We need a guide that leads eight wires into the passages of an RJ45 plug. It's threaded on the wires first, then goes into the housing with them.

Take the cavity's front wall and its floor, on the contact side, as datums. The cavity is 9.21 mm wide and 4.30 high there, with 0.4 mm corners, and widens rearward at half a degree a side. The wall has eight passages with 1.25 mm mouths, at 1.02 mm pitch about the centreline. Counted from the right, as seen from the rear with the floor down, odd ones lie 1.93 mm above the floor, even ones 2.98.

The wires are 0.95 mm across. They leave the cable's jacket as four pairs, 7.7 mm behind the wall. The jacket's end is an oval 6.8 wide and 4.2 high, centred 2.0 above the floor, and must be kept from sliding forward.

Wire colours must stay visible, and plastics must be V-0. Quantity: 4 million a year.

The wires must come out in two exact rows, yet go in easily by hand or machine. A block 2.4 mm long has eight 1.1 mm guides on the passages' centres, which gives each wire 0.15 mm of play. Neighbouring guides are 1.46 mm apart, so at least 0.3 mm of plastic stands between them ahead of the funnels. The funnels open to 1.6 mm and run into each other. Between neighbours in a row the flats are only 0.4 mm wide; wider ones, where a wire could stop, remain toward the block's edges.

Behind the block only a shelf 1 mm thick goes on, for 5.3 mm, to butt the jacket's end. The space above it is open, so that the pairs can fan out. The shelf's top lies just under the lower funnels' lips.

The outside is 9.0 x 4.1 mm at the front, 0.1 mm clear all round, and follows the cavity's draft. Clear V-0 polycarbonate shows the colours. Every hole runs along the wires and widens rearward, so a straight-pull mould with eight core pins makes it without slides.

CAD program (FreeCAD, mm):

```python
"""Load bar. Eight staggered guides with funnels, and a shelf that leads the wires to them and butts the jacket's end.

Drawn in the plug's place: y runs back from the plug's front, and z = 0 is its latch side.
The cavity's front wall is at y = 4.8, and its floor there at z = -5.45.
"""

import math
import FreeCAD as App
import Part
from FreeCAD import Vector

WIDTH = 11.68
PITCH = 1.02
PINS = range(1, 9)
LENGTH = 21.5
EDGE_R = 0.4
DRAFT = 0.5
CAVITY_W = 9.5
CAVITY_Y = 4.8
ROOF = 1
GUIDE_FLOOR = -5.45
ROW_Z = -3
STAGGER = 1.05
SLOPE = math.tan(math.radians(DRAFT))
GUIDE_Y, GUIDE_D, GUIDE_LEAD, SHELF_T, PLAY = 7.2, 1.1, 0.45, 1, 0.1
JACKET_Y = 12.5


def pin_place(pin):
    """z and x of a wire's passage: odd pins in the row near the contacts, even pins in the far one."""
    return ROW_Z + STAGGER / 2 * (-1) ** pin, (pin - 4.5) * PITCH


def cavity_width(y):
    return CAVITY_W - 2 * SLOPE * (LENGTH - y)


def roof_z(y):
    return -ROOF - SLOPE * (LENGTH - y)


bottom = GUIDE_FLOOR + PLAY
places = [pin_place(pin) for pin in PINS]


def section(y):
    """The bar's rounded outline at y."""
    grow = SLOPE * (y - CAVITY_Y)
    x = cavity_width(y) / 2 - PLAY
    z0, z1 = bottom - grow, roof_z(y) - PLAY
    r = EDGE_R + grow
    m = r * (1 - math.sqrt(0.5))
    edges = [
        Part.LineSegment(Vector(r - x, y, z0), Vector(x - r, y, z0)),
        Part.Arc(Vector(x - r, y, z0), Vector(x - m, y, z0 + m), Vector(x, y, z0 + r)),
        Part.LineSegment(Vector(x, y, z0 + r), Vector(x, y, z1 - r)),
        Part.Arc(Vector(x, y, z1 - r), Vector(x - m, y, z1 - m), Vector(x - r, y, z1)),
        Part.LineSegment(Vector(x - r, y, z1), Vector(r - x, y, z1)),
        Part.Arc(Vector(r - x, y, z1), Vector(m - x, y, z1 - m), Vector(-x, y, z1 - r)),
        Part.LineSegment(Vector(-x, y, z1 - r), Vector(-x, y, z0 + r)),
        Part.Arc(Vector(-x, y, z0 + r), Vector(m - x, y, z0 + m), Vector(r - x, y, z0)),
    ]
    return Part.Wire([edge.toShape() for edge in edges])


bar = Part.makeLoft([section(CAVITY_Y), section(JACKET_Y)], True, True)

shelf_profile = Part.makePolygon([
    Vector(-WIDTH, GUIDE_Y, 0),
    Vector(-WIDTH, GUIDE_Y, bottom + SHELF_T),
    Vector(-WIDTH, JACKET_Y, bottom + SHELF_T - SLOPE * (JACKET_Y - GUIDE_Y)),
    Vector(-WIDTH, JACKET_Y, 0),
    Vector(-WIDTH, GUIDE_Y, 0),
])
above_shelf = Part.Face(shelf_profile).extrude(Vector(2 * WIDTH, 0, 0))

guides = [
    Part.makeCone(
        GUIDE_D / 2,
        GUIDE_D / 2 + SLOPE * (GUIDE_Y - CAVITY_Y),
        GUIDE_Y - CAVITY_Y,
        Vector(x, CAVITY_Y, z),
        Vector(0, 1, 0),
    )
    for z, x in places
]
funnels = [
    Part.makeCone(
        GUIDE_D / 2,
        GUIDE_D / 2 + GUIDE_LEAD * math.tan(math.radians(30)),
        GUIDE_LEAD,
        Vector(x, GUIDE_Y - GUIDE_LEAD, z),
        Vector(0, 1, 0),
    )
    for z, x in places
]

result = bar.cut(above_shelf).cut(guides).cut(funnels).removeSplitter()
Part.show(result)
```
